- The moving half of a folding joint in a spraying drone's arm. It holds the arm tube.
- Datum: the plane where the two halves meet, on the arm's axis, outward positive.
- Arm tube: carbon, 40 mm outside, starting at 24 mm.
- Other half: 53 mm across, with a fixed 6 mm upright pin in the datum plane, 18 mm to one side. Its two ears round the pin reach 6 mm past the datum, with 4.2 mm fillets at their roots. The slot between them is 12.6 mm high, runs 10 mm back from the pin and holds two soft 1 mm washers, each to be squeezed by 0.2 mm.
- The arm folds 125° towards the pin's side and stops there.
- A locking sleeve slides over both halves and screws onto the other one: bore 53.2 mm, a 45° cone from 18 mm on, then a 48.1 mm lip from 22 to 26 mm. A 2 mm O-ring must drag on the lip.
- An 11.2 mm cable bundle passes through.
- Load: 210 N upward, 454 mm out.
- Spray; 2,400 a year.

Most of this piece is round, so it is turned from 7075 bar and only the knuckle is milled. The hard alloy keeps the joint's face and cone from bruising in daily folding.

The face at the datum and a 45° shoulder behind it let the sleeve clamp the joint, so flight loads bypass the pin. The lug is 11 mm high, which squeezes the washers as asked; their friction holds the arm when folded. A face slanted at 27.5° meets the other half at 125° and stops the fold.

The tube is bonded 56 mm deep, with 0.1 mm of glue all round. Four rivets back up the glue, at the sides, where lifting loads bend the wall least. The wall there is 2.15 mm: 210 N at 422 mm over 2,890 mm³ is 31 MPa.

The O-ring has a groove under the sleeve's lip. The 23 mm cable bore is chamfered where the bundle bends over it.

CAD program (CadQuery, mm):

```python
"""Hinge socket. x runs outward along the arm's axis, and the datum where the halves meet lies at x = 36; the pin lies toward +y and stands along z."""

import math
import cadquery as cq

TUBE_D = 40
TUBE_START = 60
JOINT_X, PIVOT_Y, FOLD = 36, 18, 125
HINGE_D = 53
HINGE_BORE = 23
LUG_R = 6
LUG_H = 11
LUG_ROOM = 10
LUG_FILLET = 4.2
PIN_D = 6
PIN_L = 24
PIN_PLAY = 0.1
THREAD_D = 58
FLANGE_X, LAND_D, SOCKET_D, SOCKET_END = 54, 47.8, 44.5, 116
O_RING_X = 59
O_RING_SEAT = 44.8
O_RING_GROOVE = 2.5
RIVET_XS = (72, 106)
SLEEVE_LIP = 8
BOTH = (1, -1)


def knuckle_plan():
    """What stays of the hinge half: its face, its lug, and the slant that stops the fold."""
    slant = math.radians((180 - FOLD) / 2)
    top = PIVOT_Y + 30 * math.tan(slant)
    base = cq.Workplane("XY", origin=(JOINT_X, 0, -THREAD_D / 2))
    body = base.polyline([(0, -40), (120, -40), (120, top), (30, top), (0, PIVOT_Y)]).close().extrude(THREAD_D)
    lug = base.center(0, PIVOT_Y).circle(LUG_R).extrude(THREAD_D)
    under = cq.selectors.NearestToPointSelector((JOINT_X, PIVOT_Y - LUG_R, 0))
    over = cq.selectors.NearestToPointSelector((JOINT_X + LUG_R * math.cos(slant), PIVOT_Y + LUG_R * math.sin(slant), 0))
    return body.union(lug).edges(under + over).fillet(LUG_FILLET)


# Profiles of (length, radius)
# The bore of the hinge half, chamfered where the cables bend over it
CABLE_MOUTH = [(JOINT_X + 1.5, HINGE_BORE / 2), (JOINT_X, HINGE_BORE / 2 + 1), (JOINT_X - LUG_R - 1, HINGE_BORE / 2 + 1)]
O_RING = [(O_RING_X - O_RING_GROOVE / 2, LAND_D / 2), (O_RING_X - O_RING_GROOVE / 2, O_RING_SEAT / 2),
          (O_RING_X + O_RING_GROOVE / 2, O_RING_SEAT / 2), (O_RING_X + O_RING_GROOVE / 2, LAND_D / 2)]
SOCKET_PROFILE = [(JOINT_X - LUG_R - 1, HINGE_D / 2), (FLANGE_X, HINGE_D / 2), (FLANGE_X + (HINGE_D - LAND_D) / 2, LAND_D / 2),
                  *O_RING, (FLANGE_X + SLEEVE_LIP, LAND_D / 2),
                  (FLANGE_X + SLEEVE_LIP + 6, SOCKET_D / 2), (SOCKET_END - 6, SOCKET_D / 2), (SOCKET_END, TUBE_D / 2 + 0.7)]
SOCKET_BORE = [(SOCKET_END, TUBE_D / 2 + 0.3), (SOCKET_END - 0.5, TUBE_D / 2 + 0.1), (TUBE_START, TUBE_D / 2 + 0.1), (TUBE_START, HINGE_BORE / 2)]  # 0.1 of glue all round

socket = (
    cq.Workplane("XY")
    .polyline([*CABLE_MOUTH, *SOCKET_PROFILE, *SOCKET_BORE])
    .close()
    .revolve(360, (0, 0, 0), (1, 0, 0))
    .intersect(knuckle_plan())
)

for s in BOTH:
    room = cq.Workplane("XY", origin=(JOINT_X, PIVOT_Y, s * LUG_H / 2)).circle(LUG_ROOM).extrude(s * PIN_L)
    socket = socket.cut(room)

pin_bore = cq.Workplane("XY", origin=(JOINT_X, PIVOT_Y, -PIN_L / 2)).circle((PIN_D + PIN_PLAY) / 2).extrude(PIN_L)
rivet_bores = (
    cq.Workplane("XZ", origin=(0, HINGE_D / 2, 0))
    .pushPoints([(x, 0) for x in RIVET_XS])
    .circle(3.3 / 2)
    .extrude(HINGE_D)
)

result = socket.cut(pin_bore).cut(rivet_bores)
```
